One side of a robot's forked wrist carries the reducer that tilts the hand, and houses its gear train in oil. Measure x from the tilt axis along the forearm and z outward from the wrist's middle. The reducer seats from inside at z = 140: flange 280 mm, spigot 230 × 25 mm, twelve M10 on 256 mm. The wrist housing meets the part at z = 122 round x = -300, with eight M16 threads at ±42, 78, 114 and 150° and two 16 mm pins at ±96°, all on 176 mm. A 62 mm cartridge passes through there, its flange at z = 146 on four M6 (82 mm circle). A 20 mm gear pin stands at x = -150, shouldered at z = 182. Gears of 126, 186 and 126 mm turn at z = 190 to 208 under a lid. Peak torque is 9.3 kN m, plus 3 kN at the tilt axis. 200 a year.

The part hangs at the arm's far end, so it is aluminium, and its closed gear room suits a sand casting in A356 at this volume. The gear pocket opens outward: all three gears go in after the cheek is bolted on, and the lid seals on a flat rim at z = 200.

The outline wraps two circles, 162 mm radius round the reducer and 128 mm round the housing joint, with 20 mm walls. Behind the reducer's spigot stands a 17 mm wall, left as cast on the gears' side.

The joint to the housing works by friction. At 100 kN each, eight M16 hold 8 × 100 × 0.15 × 0.088 = 10.6 kN m. The peak asks 9.3 + 3 × 0.3 = 10.2 kN m, a thin margin that I accept for rare stops. The floor under the heads is 24 mm thick and milled flat for washers, which cut the pressure on the aluminium from about 470 to 215 MPa. Two cone-seated plugs fill and drain the room.

The model, in build123d:

```python
"""Drive cheek."""

import math
from collections import namedtuple
from functools import cache
from build123d import *

STOCK = 3  # on the machined faces of castings
DRAFT = math.tan(math.radians(2))
MILLED = 0.12
LEAD = 0.8  # lead-in chamfers
PITCH = {3: 0.5, 4: 0.7, 5: 0.8, 6: 1, 8: 1.25, 10: 1.5, 12: 1.75, 14: 2, 16: 2, 20: 2.5, 24: 3}
CLEAR = {3: 3.2, 4: 4.5, 5: 5.5, 6: 6.6, 8: 9, 10: 11, 12: 13.5, 14: 15.5, 16: 17.5, 20: 22, 24: 26}
HEAD = {3: (5.5, 2.5), 4: (7, 3), 5: (8.5, 4), 6: (10, 5), 8: (13, 6), 10: (16, 8), 12: (18, 10), 14: (21, 12), 16: (24, 14), 20: (30, 17)}  # ISO 4762: across, key
Reducer = namedtuple("Reducer", "flange_d flange body_d spigot case_l out_d out_z case_pcd case_n case_m case_screw out_pcd out_n out_m web out_screw disc race")
WRIST = Reducer(280, 20, 230, 25, 60, 190, 70, 256, 12, 10, 40, 150, 12, 12, 20, 40, 14, 13)
APEX_X = -300
CHEEK_IN, CHEEK_FLOOR, CHEEK_BOSS, CHEEK_RIM, CHEEK_R, CHEEK_TAIL_R, CHEEK_WALL = 122, 146, 182, 200, 162, 128, 20
CHEEK_PCD = 176
BEND_SEAT = 140
CHEEK_DOWEL = (16, 30)  # pressed into the housing; the heads slide into the cheeks
CARTRIDGE_D = 62
CARTRIDGE_PCD = 82
X, Y, Z = Vector(1, 0, 0), Vector(0, 1, 0), Vector(0, 0, 1)
FLIP = Rot(180, 0, 0)


def facing(way, x=0, y=0, z=0):
    """The frame of a face that looks that way. On faces that look to -y its x and y are x and z."""
    return Location(Plane((x, y, z), x_dir=Y if abs(way.X) > 0.9 else X, z_dir=way))


def up(z):
    return Pos(0, 0, z)


def turn(angle):
    return Rot(0, 0, angle)


def radial(angle, r, z):
    return turn(angle) * facing(X, r, 0, z)


def polar(r, angle):
    return r * math.cos(math.radians(angle)), r * math.sin(math.radians(angle))


def spots(frame, points):
    return [frame * Pos(*p) for p in points]


def ring(frame, pcd, count, start=None):
    """A bolt circle; unless told otherwise it straddles the x axis."""
    return spots(frame, [polar(pcd / 2, (180 / count if start is None else start) + 360 / count * k) for k in range(count)])


def lifted(places, z):
    return [at * up(z) for at in places]


Drilling = namedtuple("Drilling", "at d depth kind thread pitch", defaults=("drill", 0, 0))  # at: the mouth, z out of the metal
Seat = namedtuple("Seat", "at d cast rise keep fit", defaults=(0, 0, 0, False))  # a milled round: floor, across, cored hole, wall height, island, a fit


def plain(places, d, depth, kind="drill"):
    return [Drilling(at, d, depth, kind) for at in places]


def pilot_drill(d, kind, pitch):
    return round(d - {"tap": pitch, "ream": 0.5 if d > 13 else 0.2}.get(kind, 0), 1)


def clear(places, m, depth, sink=0):
    """Clearance holes, counterbored by sink."""
    return plain(places, CLEAR[m], depth + 2) + (plain(places, math.ceil(HEAD[m][0]) + 2, sink, "flat") if sink else [])


def tapped(places, m, grip, pitch=None):
    """Tapped holes for a screw that goes in by grip."""
    pitch = pitch or PITCH[m]
    return [Drilling(at, m, math.ceil(grip + 2 * pitch) + math.ceil(2.5 * pitch), "tap", math.ceil(grip + 2 * pitch), pitch) for at in places]


def cone_rise(small, large):
    return (large - small) / 2 / math.tan(math.radians(59))


def cone_port(at, m, grip, face, sunk=6):
    """A tapped hole under a cone seat that a drill's point leaves."""
    return plain([at * up(cone_rise(m, face) + sunk)], face, sunk, "cone") + tapped([at], m, grip)


def oil_ports(places, depth):
    return [h for at in places for h in cone_port(at, 8, 8, 13) + plain([at], 6, depth)]


def turned(*profile, fillets=()):
    """A revolve about Z through (diameter, z); fillets: (index, radius)."""
    with BuildPart() as part:
        with BuildSketch(Plane.XZ) as half:
            with BuildLine():
                Polyline(*[(d / 2, z) for d, z in profile], close=True)
            make_face()
            for k, radius in fillets:
                fillet(half.vertices().sort_by_distance((profile[k][0] / 2, profile[k][1], 0))[0], radius)
        revolve(axis=Axis.Z)
    return part.part


def rod(d, z0, z1, bore=0):
    return turned((bore, z0), (d, z0), (d, z1), (bore, z1))


def boss(d, height, top=STOCK):
    """A drafted boss under a face at z = 0, with its machining stock."""
    return turned((0, -height), (d + 4 * DRAFT * height, -height), (d, top), (0, top))


@cache
def drill_body(d, depth, kind, thread, pitch):
    if kind == "flat":
        return rod(d, -depth, 0)
    core = pilot_drill(d, kind, pitch)
    sized = {"ream": [(d, -depth)], "tap": [(d, -thread), (core, -thread)]}.get(kind, [])
    return turned((0, 0), (d, 0), *sized, (core, -depth), (0, -depth - cone_rise(0, core)))


def cut_holes(holes):
    for flat in (True, False):
        if tools := [h.at * drill_body(*h[1:]) for h in holes if (h.kind == "flat") == flat]:
            add(tools, mode=Mode.SUBTRACT)


def cut_seats(seats):
    for s in seats:
        top = s.rise + STOCK + 2
        mouth = [(s.d, s.rise - LEAD), (s.d + 2 * LEAD, s.rise), (s.d + 2 * LEAD, top)] if s.fit else [(s.d, top)]
        add(s.at * turned((s.keep, 0), (s.d, 0), *mouth, (s.keep, top)), mode=Mode.SUBTRACT)


def case_circle(frame, r):
    return ring(frame, r.case_pcd, r.case_n)


def case_holes(seat, r):
    return tapped(case_circle(seat, r), r.case_m, r.case_screw - r.flange)


def register(floor, d, cast, rise, play=MILLED):
    """A bore that centres a spigot of that diameter: milled, or with no play of its own, honed to H7."""
    return Seat(floor, d + play, cast, rise, fit=True)


def spigot_seat(seat, r, play=MILLED):
    return register(seat * up(-r.spigot - 3), r.body_d, r.body_d - 30, r.spigot + 3, play)


def hull(*circles):
    """The outline round circles (x, radius) that stand in a row."""
    with BuildSketch() as flat:
        for x, r in circles:
            with Locations((x, 0)):
                Circle(r)
        for (x0, r0), (x1, r1) in zip(circles, circles[1:]):
            c = (r0 - r1) / (x1 - x0)
            s = math.sqrt(1 - c * c)
            Polygon((x0 + r0 * c, -r0 * s), (x1 + r1 * c, -r1 * s), (x1 + r1 * c, r1 * s), (x0 + r0 * c, r0 * s), align=None)
    return flat.sketch


def drafted(sketch, z0, z1, edge=0):
    """A sketch at z0 drawn to z1 with draft, and rounded there."""
    with BuildPart() as part:
        extrude(up(z0) * sketch, amount=abs(z1 - z0), dir=Z * (z1 - z0))
        sides = [f for f in part.faces() if abs(f.normal_at().Z) < 0.5]
        draft(sides, Plane((0, 0, z0), z_dir=Z * (z1 - z0)), math.degrees(math.atan(DRAFT)))
        if edge:
            fillet(part.faces().sort_by(Axis.Z)[-1 if z1 > z0 else 0].edges(), edge)
    return part.part


def cored(skin, *rooms):
    with BuildPart() as casting:
        add(skin)
        for room in rooms:
            add(room, mode=Mode.SUBTRACT)
    return casting.part


def pocket(plan, mouth, floor, edge):
    """A core for a pocket, with its print beyond the parting."""
    with BuildPart() as core:
        add(drafted(plan, mouth, floor, edge))
        add(drafted(plan, mouth, mouth + math.copysign(30, mouth - floor)))
    return core.part


CROSS, MIDWAY = Pos(APEX_X, 0), Pos(APEX_X / 2, 0)
CHEEK_SCREWS = spots(CROSS, [polar(CHEEK_PCD / 2, s * a) for s in (-1, 1) for a in range(42, 151, 36)])
CHEEK_PINS = spots(CROSS, [polar(CHEEK_PCD / 2, s * 96) for s in (-1, 1)])


def cheek_plan(inset=0):
    return hull((APEX_X, CHEEK_TAIL_R - inset), (0, CHEEK_R - inset))


RIM_INSET = 9
RIM_SCREWS = ([polar(CHEEK_R - RIM_INSET, a) for a in (-90, -30, 30, 90)] + [(APEX_X + x, y) for x, y in (polar(CHEEK_TAIL_R - RIM_INSET, a) for a in (100, 153, 207, 260))]
              + [(APEX_X / 2, s * ((CHEEK_R + CHEEK_TAIL_R) / 2 - RIM_INSET + 1)) for s in (-1, 1)])
BEND = up(BEND_SEAT) * FLIP  # seat of the reducer that tilts the hand
CHEEK_PLUGS = [CROSS * radial(s * 126, CHEEK_TAIL_R - 4, 176) for s in (-1, 1)]  # fill and drain
CHEEK_SEATS = [Seat(CROSS * up(CHEEK_FLOOR), 208), Seat(CROSS * up(CHEEK_IN - 0.5), CARTRIDGE_D, rise=CHEEK_FLOOR - CHEEK_IN + 0.5, fit=True), Seat(MIDWAY * up(CHEEK_BOSS), 60)]
CHEEK_HOLES = (clear(lifted(CHEEK_SCREWS, CHEEK_FLOOR), 16, 24) + plain([at * up(CHEEK_IN) * FLIP for at in CHEEK_PINS], CHEEK_DOWEL[0], 16, "ream")
               + tapped(ring(CROSS * up(CHEEK_FLOOR), CARTRIDGE_PCD, 4), 6, 10) + plain([MIDWAY * up(CHEEK_BOSS)], 20, 30, "ream") + tapped(spots(up(CHEEK_RIM), RIM_SCREWS), 6, 12)
               + oil_ports(CHEEK_PLUGS, 22))
DRIVE_CHEEK_SEATS = CHEEK_SEATS + [Seat(BEND, WRIST.flange_d + 4, 210, BEND_SEAT - CHEEK_IN), spigot_seat(BEND, WRIST)._replace(cast=30)]
DRIVE_CHEEK_HOLES = CHEEK_HOLES + case_holes(BEND, WRIST)


def cheek_skin():
    return drafted(cheek_plan(), CHEEK_RIM + STOCK, CHEEK_IN - STOCK, 12)


def cheek_room(hub_d, hub_top, bore):
    floor = CHEEK_FLOOR + STOCK
    with BuildPart() as room:
        add(pocket(cheek_plan(CHEEK_WALL), CHEEK_RIM + STOCK, floor, 5))
        add(up(hub_top) * boss(hub_d, hub_top - floor + 1), mode=Mode.SUBTRACT)
        add(MIDWAY * up(CHEEK_BOSS) * boss(48, CHEEK_BOSS - floor + 1), mode=Mode.SUBTRACT)
        add(turned((0, 100), *bore, (0, bore[-1][1])))
    return room.part


def drive_cheek_room():
    return cheek_room(296, CHEEK_BOSS, [(275, 100), (278, 137), (224, 137), (222, 165), (42, 165), (40, 190)])


room = drive_cheek_room()
seats = DRIVE_CHEEK_SEATS
holes = DRIVE_CHEEK_HOLES

with BuildPart() as plate:
    add(cored(cheek_skin(), room))
    split(bisect_by=Plane.XY.offset(CHEEK_IN))
    split(bisect_by=Plane.XY.offset(CHEEK_RIM), keep=Keep.BOTTOM)
    cut_seats(seats)
    cut_holes(holes)

result = plate.part
```
